This part closes the undriven end of a robot's brush head and carries the brush there. It stands on the robot's outer side, so it gets knocked against door frames and panel clamps; allow 300 N sideways at the brush's axis.

From that axis, going back: the front face of the beam is at 82 mm and its centre at 92, where two tapped M5 cores lie 10 mm above and below. The beam's end is 20 × 40 mm, standing upright. A corner bracket offers an M5 hole at 46 mm, 10 above. The brush runs in a sealed 6001 bearing, 28 mm outside and 8 wide, which must go in from the brush side and stay there. The brush core has a 30 mm radius, and nothing may reach lower than that.

Wet service, 200 a year.

A sideways knock bends the plate where it leaves the beam: 300 N × 82 mm = 25 N m. The plate is 42 mm high there and 10 mm thick, so it sees 24,600 / (42 × 10² / 6) = 35 MPa, even before the corner bracket helps. In 6061-T6 that is a wide margin, and I keep the 10 mm because the bearing needs it: an 8 mm seat and a 2 mm lip outside.

I mill and bore it from the brush side in one go, then face the back. The bearing presses in against the lip, and two M4 threads 17.5 mm from the axis take screws and washers that overlap its rim.

The shape follows its neighbours. It starts at the beam's 40 mm height and widens slightly to a 25 mm radius around the bearing, 5 mm inside the brush core. Anodised, it needs no other protection.

The part in FreeCAD (millimetres):

```python
"""End plate. x counts forward from the head's hinge, 147 behind the brush's axis; y points up, and z = 0 is the face toward the brush."""

import math
import FreeCAD as App
import Part
from FreeCAD import Vector

CLEAR = {3: 3.4, 4: 4.5, 5: 5.5, 6: 6.6, 10: 10.5}
BEARINGS = {6001: (12, 17.1, 28, 8), 6201: (12, 18.4, 32, 10), 6804: (20, 23.8, 32, 7), 6805: (25, 28.8, 37, 7), 6900: (10, 13.8, 22, 6)}  # sealed (2RS): bore, inner ring, outside, width
LEAD_IN = 0.5
TIGHT = 0.01
PROFILE_W = 20
PROFILE_H = 40
ROW = 10
BEAM_BACK = 45
BRUSH_AT = 147
BEAM_AT, BEAM_FRONT = BEAM_BACK + PROFILE_W / 2, BEAM_BACK + PROFILE_W
END_R, RETAINER_R = 25, 17.5
END_FLARE = math.degrees((END_R - PROFILE_H / 2) / (BRUSH_AT - BEAM_BACK))
END_T = 10
CORNER_SCREW = 36
SIDES = (-1, 1)


def polar(radius, angle):
    return radius * math.cos(math.radians(angle)), radius * math.sin(math.radians(angle))


def bore(x, y, d, depth):
    """A cutter for a hole up from z = 0; it starts a little outside the face."""
    return Part.makeCylinder(d / 2, depth + LEAD_IN, Vector(x, y, -LEAD_IN))


def plate_holes():
    """The plate's screw holes."""
    return [*(bore(x, y, CLEAR[5], END_T + LEAD_IN) for x, y in ((BEAM_AT, -ROW), (BEAM_AT, ROW), (BEAM_FRONT + CORNER_SCREW, ROW))),
            *(bore(BRUSH_AT + k * RETAINER_R, 0, 4, END_T + LEAD_IN) for k in SIDES)]  # two washers hold the bearing against its lip


BRUSH_SEAT_D, BRUSH_SEAT_W, BRUSH_SEAT_LIP = BEARINGS[6001][2] - TIGHT, BEARINGS[6001][3], 24


def brush_seat(x):
    return [bore(x, 0, BRUSH_SEAT_D, BRUSH_SEAT_W),
            bore(x, 0, BRUSH_SEAT_LIP, END_T + LEAD_IN),
            Part.makeCone(BRUSH_SEAT_D / 2 + LEAD_IN, BRUSH_SEAT_D / 2, LEAD_IN, Vector(x, 0, 0))]


x, y = polar(END_R, 90 - END_FLARE)
upper, lower = (Vector(BRUSH_AT - x, k * y, 0) for k in (1, -1))
sides = Part.makePolygon([upper, Vector(BEAM_BACK, PROFILE_H / 2, 0), Vector(BEAM_BACK, -PROFILE_H / 2, 0), lower])
end = Part.Arc(lower, Vector(BRUSH_AT + END_R, 0, 0), upper).toShape()
part = Part.Face(Part.Wire(sides.Edges + [end])).extrude(Vector(0, 0, END_T))
for tool in brush_seat(BRUSH_AT) + plate_holes():
    part = part.cut(tool)

result = part.removeSplitter()
Part.show(result)
```
